The body of a small drawing toy holds an upright motor whose unbalanced rotor makes the toy wander.

Datum: the motor's axis and the sticky pad under the body.
- The motor is 20.1 mm across, 15.1 mm over its two flats and 25 mm long. Its top face is 34 mm up. A child pushes it in from below.
- Two lead tags stand out 1.6 mm from the rear flat, 5.8 mm either side of the middle and 11.5 mm up. Leads 1.2 mm thick leave downwards there.
- A switch stands 19 mm in front of the axis. A cell holder stands 18.5 mm behind it and may be pressed lightly.
- The rotor turns from 36 mm up. It pulls sideways with 1.3 N, 44 mm up.
- Two 18 mm stick-on eyes go on the front.
- 100,000 a year.

A soft block that squeezes the motor needs no clip or screw, and a child can push the motor in. EVA foam does that. A weighed charge foams in a closed mould, round a core that leaves the motor's pocket.

The pocket follows the motor's outline, flats included, so the case cannot turn. It is tight all the way: 0.45 mm a side at the top and about 0.15 mm at the bottom, where the motor enters.

The outside is a cylinder, 37.4 mm across at the foot, with 1° of draft. That fills the space between switch and cell holder, gives the pad the widest foot against the rotor's pull, and, above the recess for the leads, leaves at least 8 mm of foam round the motor. At 28 mm high it ends 8 mm below the rotor and lets the motor's top stand out 6 mm.

That recess at the rear, 15.6 mm wide and 14 mm high, is open below and gives room for tags and leads.

The part in CadQuery (millimetres):

```python
"""Foam body."""

import math
import cadquery as cq

DRAFT = 1
SLOPE = math.tan(math.radians(DRAFT))
MOTOR_D = 20.1
MOTOR_FLATS = 15.1
FOAM_D = 37
FOAM_H = 28


def boss(d, root, tip):
    """A drafted hub, d across at z = root."""
    return (
        cq.Workplane("XZ")
        .polyline([(0, root), (d / 2, root), (d / 2 - abs(tip - root) * SLOPE, tip), (0, tip)])
        .close()
        .revolve(360, (0, 0, 0), (0, 1, 0))
    )


def motor_outline(workplane, grow=0):
    r = MOTOR_D / 2 + grow
    y = MOTOR_FLATS / 2 + grow
    x = math.sqrt(r**2 - y**2)
    return (
        workplane.moveTo(-x, -y)
        .lineTo(x, -y)
        .threePointArc((r, 0), (x, y))
        .lineTo(-x, y)
        .threePointArc((-r, 0), (-x, -y))
        .close()
    )


body = boss(FOAM_D + 0.4, 0, FOAM_H)

# squeezes the motor
pocket = motor_outline(cq.Workplane("XY"), -0.45 + FOAM_H * math.tan(math.radians(0.6)))
pocket = motor_outline(pocket.workplane(offset=FOAM_H), -0.45).loft(ruled=True)
body = body.cut(pocket)

# room for tags and leads
room = (
    cq.Workplane("XY", origin=(0, 9.5, 0))
    .placeSketch(cq.Sketch().rect(15.6, 11).vertices().fillet(2.5))
    .extrude(FOAM_H / 2, taper=DRAFT)
)
body = body.cut(room)

result = body
```
